An oil-filled shock absorber on a camera car needs a rod between its piston and its lower plastic foot.
- Seal: O-ring, 5 mm bore and 2 mm cord, in a groove 8.3 mm in diameter. The rod is pushed in from above, foot end first, through the fitted ring.
- Guide: plastic, 5 mm bore.
- Upper end: an M4 stack of washer 0.8, piston 3, washer 0.8 and lock nut 5 mm.
- Lower end: M4 thread in the foot, up to 12 mm deep.
- Between the piston's lower washer and the foot: 12 mm of seal and caps, a 6 mm bump stop and 31 mm of stroke.
- Spring and bump stop press on the foot, not on the rod, which takes the damping and about 15 N of pull when the wheel hangs.
- Grit and water on the exposed part. 1,200 a year.

Adding up the stack gives the length between shoulders: 12 + 6 + 31 = 49 mm. The shank is 4.95 mm, which runs in the 5 mm guide and squeezes the O-ring's cord from 2 to about 1.7 mm.

Assembly sets the detail at the lower end. In its groove the O-ring closes to 8.3 − 2 x 2 = 4.3 mm, and a bare step would cut it. A cone on the shank, starting at 4.3 mm, would spare the ring, but only (4.3 − 4) / 2 = 0.15 mm of shoulder would bear on the plastic round the M4 hole, and the cone would wedge into the mouth of the thread. So the shank keeps its full size down to the shoulder. With its edge broken by 0.1 mm, (4.75 − 4) / 2 = 0.375 mm of flat shoulder stops the foot.

A fitting sleeve opens the ring instead. It is of steel, 4.95 mm outside, with a blind 4 mm bore 12 mm deep, and slips over the M4 thread up to the shoulder. Its nose opens from 4 to 4.95 mm over 2 mm, a slope of 13 degrees. It goes through ring and guide ahead of the shank, and is pulled off below before the foot is screwed on. Whoever refits a rod later needs the sleeve too.

The upper thread is 10 mm long for a 9.6 mm stack. The lower one is 11 mm, with a relief at its root so that the foot screws up to the shoulder. The relief is the weakest section, 2.95 mm across, and sees only 15 / 6.8 = 2 MPa with the wheel hanging, so wear decides the material.

Grit would score a soft rod and the seal would leak. The 42CrMo4 shank is therefore induction-hardened, ground and hard-chromed after turning.

The part in build123d (millimetres):

```python
"""Shock rod."""

import math
from build123d import *

RUN = 0.05  # running fits: this much comes off the shaft
RELIEF = 2  # width of a thread's relief groove
PITCH = {3: 0.5, 4: 0.7, 5: 0.8, 6: 1}
ROD_D, ROD_L, ROD_THREAD, ROD_END = 5, 49, 4, (10, 11)
ROD_EDGE = 0.1  # breaks the lower shoulder's edge; a fitting sleeve over the thread opens the O-ring as the rod goes in


def outline(points, plane=Plane.XY):
    """A face through corners (x, y); a third number rounds the corner, or chamfers it if it is negative."""
    corners = []
    for before, point, after in zip([points[-1], *points], points, [*points[1:], points[0]]):
        at, size = Vector(point[:2]), point[2] if len(point) > 2 else 0
        back, on = (Vector(before[:2]) - at).normalized(), (Vector(after[:2]) - at).normalized()
        half = math.radians(back.get_angle(on)) / 2
        cut = size / math.tan(half) if size > 0 else -size
        crest = at + (back + on).normalized() * (size / math.sin(half) - size) if size > 0 else None
        corners.append((at + back * cut, crest, at + on * cut))
    edges = []
    for (start, crest, end), following in zip(corners, [*corners[1:], corners[0]]):
        if (end - start).length > 1e-6:
            edges.append(Edge.make_line(start, end) if crest is None else Edge.make_three_point_arc(start, crest, end))
        if (following[0] - end).length > 1e-6:
            edges.append(Edge.make_line(end, following[0]))
    face = Face(Wire(edges))
    return plane * (face if face.normal_at().Z > 0 else -face)


def section(points):
    """The half section of a round piece, as corners (radius, z)."""
    return outline(points, Plane.XZ)


def stud_end(d, length, shoulder):
    """Corners of a male thread with its relief, out from a shoulder."""
    relief = d / 2 - 0.75 * PITCH[d]
    return [(relief, shoulder), (relief, shoulder + RELIEF), (d / 2, shoulder + RELIEF), (d / 2, shoulder + length, -0.5), (0, shoulder + length)]


below = [(r, -z, *rest) for r, z, *rest in reversed(stud_end(ROD_THREAD, ROD_END[1], 0))]
with BuildPart() as rod:
    revolve(section([*below, ((ROD_D - RUN) / 2, 0, -ROD_EDGE), ((ROD_D - RUN) / 2, ROD_L),
                     (ROD_THREAD / 2, ROD_L), (ROD_THREAD / 2, ROD_L + ROD_END[0], -0.5), (0, ROD_L + ROD_END[0])]))

result = rod.part
```
